We need the floor of a six-sided desktop printer, ten a year. Datum: its centre, front toward -y, corners on the x axis.

- Six upright walls, 6 mm thick, inner faces 208.5 from the centre. Along each: slots 12.4 x 6.4 at 0, ±55 and ±110; M3 clearance holes at ±27.5 and ±82.5.
- Lift motors below at (±180, 0): pilot 22, four M3 on a 31 square. Each may push with 170 N if the lift jams.
- 8 mm guide rods at radius 180, at 60, 120, 240 and 300 degrees; each rod's cup has M3 threads 8.5 either side, square to the radius.
- Below, in front: circuit board 110 x 85, centred at y = -117.5, holes 102 x 77; its fan hangs from (64, -153) and (64, -109).
- Below, behind: power supply, M3 at x = ±98, y = 8.5 and 134.5; its fan is at (-40, 89.5) and needs air.
- A 12 mm loom rises at radius 227, 60 degrees; its plugs need 16. Its clips, M4, sit at (128, -25) and (128, 60).
- The moving bed's cable loops through the middle, from an M4 clip at (100, -22).

The motors, rod cups, board and supply hang from one flat piece, so I cut it from 6 mm acrylic by laser. Ten a year then need no die. The screw holes are drilled and the four rod seats reamed to 8.1 in one jig.

Each edge has five 12 mm tabs with 0.8 mm lead-ins, and four T-slots that hold M3 nuts 6 mm in. The walls push on and are screwed from outside.

The opening is 176 across, for the bed's cable and for air to the supply. Its front is cut flat at y = -72, so the sheet still covers the board, whose edge is at -75. Three slots, 50 long, add air over the supply's fan.

The motors sit 53 mm from two walls. If each wall takes half of 170 N, a strip as wide as the motor sees 85 x 32 = 2.7 N m at the motor's edge, or 11 MPa.

CAD program (build123d, mm):

```python
"""Floor."""

import math
from functools import cache
from build123d import *

M3_HOLE = 3.4
M4_HOLE = 4.5
NUTS = {3: (5.5, 2.4), 4: (7, 3.2), 5: (8, 4.7)}  # ISO 4032: across flats, height
NUT_PLAY = 0.3
SHEET = 6
OUTER = 214.5  # centre to the panels' outer faces
INNER = OUTER - SHEET
FLOOR_OPENING = 176
FLOOR_FLAT = 72
TAB_W, TAB_PITCH, TAB_LEAD = 12, 55, 0.8
TABS = [k * TAB_PITCH for k in range(-2, 3)]
EDGE_SCREWS = [(k + 0.5) * TAB_PITCH for k in range(-2, 2)]
SLOT_W = 3.4
SLOT_L = 12
SLOT_NUT = 6
VENT_W = 4.5
LOOM_D = 12
LOOM_R = 227
LOOM_ANGLE = 60
LOOM_HOLE = 16
LOOM_X, LOOM_CLIP_Y = 142, (-25, 60)  # its run under the floor
CLIP_LEG = 8
FAN_VENTS, FAN_VENT_L, FAN_VENT_PITCH = (-40, 105), 50, 9  # over the supply's fan
BOARD_HOLES = (102, 77)
BOARD_Y = -117.5
COOLER_AT = (68, -131, 44)
COOLER_T = 8
COOLER_PITCH = 44
SUPPLY = (215, 115, 50)
SUPPLY_Y = 71.5
CRADLE_X = 98
CRADLE_Y = SUPPLY[1] / 2 + 5.5
NEMA_HOLES = 31
NEMA_PILOT = 22
ROD_SEAT = 8.1
POST_R, ROD_ANGLES, SCREW_ANGLES = 180, (60, 120, 240, 300), (0, 180)
CUP_PITCH = 17
FLOOR_CLIP = (100, -22)
CUT = Mode.SUBTRACT


def polar(r, angle):
    return r * math.cos(math.radians(angle)), r * math.sin(math.radians(angle))


def grid(w, h):
    return [(x, y) for x in (-w / 2, w / 2) for y in (-h / 2, h / 2)]


def t_slot(length, nut):
    """T-slot for an M3 screw and nut, from an edge on y = 0 toward -y."""
    with BuildSketch() as slot:
        Rectangle(SLOT_W, length, align=(Align.CENTER, Align.MAX))
        with Locations((0, -nut)):
            Rectangle(NUTS[3][0] + NUT_PLAY, NUTS[3][1] + NUT_PLAY, align=(Align.CENTER, Align.MAX))
    return slot.sketch


def tab():
    """A tab with its lead-in, from an edge on y = 0 toward +y."""
    with BuildSketch() as shape:
        Rectangle(TAB_W, SHEET, align=(Align.CENTER, Align.MIN))
        chamfer(shape.vertices().group_by(Axis.Y)[-1], TAB_LEAD)
    return shape.sketch


SIDES = [Rot(0, 0, 60 * k) for k in range(6)]  # the first is the rear, at +y
RODS = [Rot(0, 0, a) * Pos(POST_R, 0, 0) for a in ROD_ANGLES]
SCREWS = [Rot(0, 0, a) * Pos(POST_R, 0, 0) for a in SCREW_ANGLES]
NEMA_GRID = grid(NEMA_HOLES, NEMA_HOLES)
LOOM_CLIPS = [(LOOM_X - LOOM_D / 2 - CLIP_LEG, y) for y in LOOM_CLIP_Y]
COOLER_HANGERS = [(COOLER_AT[0] - COOLER_T / 2, COOLER_AT[1] + s * COOLER_PITCH / 2) for s in (-1, 1)]


@cache
def make_floor():
    with BuildSketch() as opening:
        Circle(FLOOR_OPENING / 2)
        with Locations((0, -FLOOR_FLAT)):
            Rectangle(FLOOR_OPENING, FLOOR_OPENING, align=(Align.CENTER, Align.MIN), mode=Mode.INTERSECT)
        fillet(opening.vertices().group_by(Axis.Y)[0], 15)
    with BuildPart() as floor:
        with BuildSketch():
            RegularPolygon(INNER, 6, major_radius=False)
            with Locations(*[side * Pos(u, INNER) for side in SIDES for u in TABS]):
                add(tab())
            with Locations(*[side * Pos(u, INNER) for side in SIDES for u in EDGE_SCREWS]):
                add(t_slot(SLOT_L, SLOT_NUT), mode=CUT)
            add(opening.sketch, mode=CUT)
            with Locations(*RODS):
                Circle(ROD_SEAT / 2, mode=CUT)
            with Locations(*SCREWS):
                Circle(NEMA_PILOT / 2 + 0.15, mode=CUT)
            with Locations(polar(LOOM_R, LOOM_ANGLE)):
                Circle(LOOM_HOLE / 2, mode=CUT)
            with Locations(*[post * Pos(*p) for post in SCREWS for p in NEMA_GRID], *[rod * Pos(0, s * CUP_PITCH / 2) for rod in RODS for s in (-1, 1)],
                           *[(x, BOARD_Y + y) for x, y in grid(*BOARD_HOLES)], *[(x, SUPPLY_Y + y) for x, y in grid(2 * CRADLE_X, 2 * CRADLE_Y)], *COOLER_HANGERS):
                Circle(M3_HOLE / 2, mode=CUT)
            with Locations(FLOOR_CLIP, *LOOM_CLIPS):
                Circle(M4_HOLE / 2, mode=CUT)
            with Locations(FAN_VENTS), GridLocations(0, FAN_VENT_PITCH, 1, 3):
                SlotOverall(FAN_VENT_L, VENT_W, mode=CUT)
        extrude(amount=SHEET)
    return floor.part


result = make_floor()
```
